The lead screw's bearing has to sit true in the rear mouth of an actuator's tube. This piece fills the space between them. Datum: the tube's rear face, on the axis.
- Tube: bored 10.8 mm, 3.8 mm deep, with a shoulder at the bottom above and below, where the bore drops to 10 mm high. The bore is 14 mm wide, so the mouth has a wall only above and below, and at the corners of four narrow rails.
- Bearing: 9 mm across, 3 mm long, its rear face level with the datum. Its outer ring is 7.9 mm inside; all that turns lies within that.
- Pull on the bearing, forwards: 40 N, 100 N at a jam. Push goes elsewhere.
- The travelling nut must stop at 3.8 mm if the electrical limit fails.
- A circuit board passes 5.5 mm to one side of the axis.
- -10 to 50 °C; 50,000 pieces a year.

Pull must go from the bearing's outer ring to the tube's shoulder, so the holder is a cup with a lip in front. The lip's hole is 7.9 mm, which bears on the outer ring alone and leaves the turning parts free. It is 0.8 mm thick: at a jam, 100/(π x 9 x 0.8) = 4.4 MPa in shear, easy for moulded PA6-GF30. The shoulder touches it on only 1.8 mm², which without adhesive would be 55 MPa at a jam, so the adhesive must carry part of the pull. The holder's front face is also the nut's stop.

The seat is 0.04 mm smaller than the bearing and grips it by a light press, helped by a 0.3 mm lead-in. The press swells the outside by about 0.037 mm, so this is moulded at 10.71 mm. On the bearing it grows to 10.75 mm, a close fit that centres the bearing in the bored tube and leaves about 0.026 mm a side for adhesive and 0.13 mm to the board. Moulded at 10.75 mm, it would grow to 10.79 mm and still clear the board, by 0.11 mm, but leave under 0.01 mm a side for adhesive, too thin a film to count on for the pull.

All steps open to the rear, so a plain two-part mould makes it.

The part in CadQuery (millimetres):

```python
"""Bearing holder. A cup in the tube's rear mouth. Its lip takes the pull from the outer ring to the mouth's shoulder."""

import cadquery as cq

LEAD_IN = 0.3  # of the bearing's seat: its length, and what it adds to the diameter
MOUTH_D, MOUTH_PLAY = 10.8, 0.09  # the tube's bored mouth, and by how much the holder's outside is smaller, before the bearing swells it by 0.037
BEARING_D = 9
BEARING_W = 3
OUTER_RING_BORE = 7.9
HOLDER_L, HOLDER_PRESS = 3.8, 0.04  # its front face is the rear hard stop


def turned(points):
    """A body of revolution about z, from the (diameter, z) corners of its half section."""
    return (
        cq.Workplane("XZ")
        .polyline([(d / 2, z) for d, z in points])
        .close()
        .revolve(360, (0, 0), (0, 1))
    )


def holder_bore():
    seat = BEARING_D - HOLDER_PRESS
    return turned([(0, 0), (seat + LEAD_IN, 0), (seat, LEAD_IN), (seat, BEARING_W), (OUTER_RING_BORE, BEARING_W), (OUTER_RING_BORE, HOLDER_L), (0, HOLDER_L)])


holder = cq.Workplane("XY").circle((MOUTH_D - MOUTH_PLAY) / 2).extrude(HOLDER_L).cut(holder_bore())

result = holder
```
